Users of a microscope's slide mover note a sideways position on this rule and find it again later. It travels with a bar past a fixed vernier.

- Seat: the bar's flat top, 3.5 mm wide. Two M1.6 threads, 2.5 mm deep, lie on its centre line, 33.4 mm either side of the rule's 30 line, the middle of the travel. Screw heads are 3.2 mm across, screws 2.5 mm long.
- The vernier's edge runs 0.3 mm behind the bar's rear edge, at the same height. Its ten divisions span 9 mm, to read 0.1 mm.
- The vernier's index line passes from 30 mm on one side of the middle to 30 mm on the other.
- Read by eye in room light; wiped with 70% ethanol, so marks must not rub off.
- No load beyond its screws.
- 1,500 a year, with no press tools.

The rule is laser-cut from 0.6 mm aluminium sheet, 80 x 3.5 mm, the full width of the bar's top. Its long rear edge is the reading edge and comes within 0.3 mm of the vernier, so the eye can join the lines.

Seventy lines at 1 mm run from 0 to 69: sixty-one cover the 60 mm of travel, and nine more serve the vernier. They are 1.2 mm long, 1.7 mm at each five and 2.1 mm at each ten, so a position can be counted without numbers. Each is 0.15 mm wide and engraved 0.3 mm deep, which wiping cannot remove.

The screw holes are 1.8 mm, which lets the rule shift a little when its zero is set. Measured from the middle of the travel, the 30 line, they lie at 33.4 mm on the zero side and at 42.4 mm on the other. Both heads start 1.8 mm beyond the last line.

At a reading of 60 the vernier's last line stands at 69. If the rule's lines stopped at 60, some of the vernier's lines would have no partner over the last 9 mm, and not every tenth could be read there. The nine further lines make the rule 9 mm longer at that end, 80 mm instead of 71.

A screw head at 33.4 mm on that side would cover most of lines 63 and 64. The bar's designer is therefore asked to move the thread there out by 9 mm, to 42.4 mm from the 30 line; the other thread stays. The bar has the room, as it ends 9.1 mm beyond the rule.

The part in CadQuery (millimetres):

```python
"""X scale."""

import cadquery as cq

LEAD_IN = 0.3
M1_6, M2, M2_5, M4 = 1.6, 2, 2.5, 4
CLEARANCE = {M1_6: 1.8, M2: 2.4, M2_5: 2.9, M4: 4.5}  # ISO 273 holes
X_RANGE = (-19, 41)  # readings 0 to 60, all of the slide but its label
BAR_T = 3.5
SCALE_T = 0.6
TICK_W = 0.15
TICK_DEPTH = 0.3
TICK_L = (1.2, 1.7, 2.1)
VERNIER_SPAN = 9  # at a reading of 60 the vernier's last line stands at 69
X_SCALE_L = 80
X_SCALE_HOLES = [(x, -BAR_T / 2) for x in (-42.4, 33.4)]


def ticks(divisions, step, extra):
    """Place and length of each tick; the divisions are centred on x = 0, and the extra ones follow at the high end."""
    return [((i - divisions / 2) * -step, TICK_L[(i % 5 == 0) + (i % 10 == 0)]) for i in range(divisions + extra + 1)]


def tick_marks(marks, length):
    """The cutter for all ticks of one length."""
    return (
        cq.Workplane("XY", origin=(0, 0, SCALE_T))
        .pushPoints([(x, -length / 2) for x, tick_l in marks if tick_l == length])
        .rect(TICK_W, length)
        .extrude(-TICK_DEPTH)
    )


X_TICKS = ticks(X_RANGE[1] - X_RANGE[0], 1, VERNIER_SPAN)


def rule_blank(length, width, holes):
    """A strip whose reading edge is y = 0."""
    return (
        cq.Workplane("XY")
        .center(-VERNIER_SPAN / 2, -width / 2)  # longer at the high end
        .rect(length, width)
        .extrude(SCALE_T)
        .edges("|Z")
        .fillet(LEAD_IN)
        .faces(">Z")
        .workplane(origin=(0, 0, 0))
        .pushPoints(holes)
        .hole(CLEARANCE[M1_6])
    )


rule = rule_blank(X_SCALE_L, BAR_T, X_SCALE_HOLES)
for length in TICK_L:
    rule = rule.cut(tick_marks(X_TICKS, length))

result = rule
```
